- The upper run of a crawler track must not sag between idler and sprocket. This piece carries it; the chain passes over it at up to 0.30 m/s, in grit and water.
- Measure along the run from where the chain leaves the idler; it meets the sprocket at 2,462 mm.
- Chain: two rails, each from 30 to 52 mm off the track's middle. About 18 links with shoes, 175 kg.
- Support: the top edges of two upright plates, 25 mm thick, with outer faces 202.8 mm apart. They run parallel to the chain, 14.7 mm below the underside of its rails when it is taut.
- Keep clear of the idler up to 148 mm, and of a drive case from about 2,135 mm on.
- Two per machine, 60 a year.

Sliding steel in grit makes this a wear problem, not a strength problem: 175 kg is only 1.7 kN. So it is a flat strip of 450 HB wear plate, 12.7 mm thick, laser cut and welded to both uprights. Its top then lies 2 mm below the rails of a taut chain. Rollers would need bearings and seals in the dirtiest place on the track.

The strip is 202.8 mm wide, flush with the outer faces of the uprights. Both rails, which reach 52 mm from the middle, then run well inside its edges, even when the chain wanders.

It starts at 190 mm and ends at 2,110 mm, which makes it 1,920 mm long. That clears the idler by 42 mm and stops short of the drive case, and leaves only 352 mm of chain unsupported before the sprocket. The corners have a 10 mm radius.

The model, in CadQuery:

```python
"""Track runner."""

import cadquery as cq

T12 = 12.7
T25 = 25.4
TRACK_FRAME = 76
TRACK_OUT = TRACK_FRAME + T25
RUNNER_ENDS = (190, 2110)


def make_track_runner():
    # The upper run slides on it
    x0, x1 = RUNNER_ENDS
    return (
        cq.Workplane("XY")
        .center((x0 + x1) / 2, 0)
        .rect(x1 - x0, 2 * TRACK_OUT)
        .extrude(T12)
        .edges("|Z")
        .fillet(10)
    )


result = make_track_runner()
```
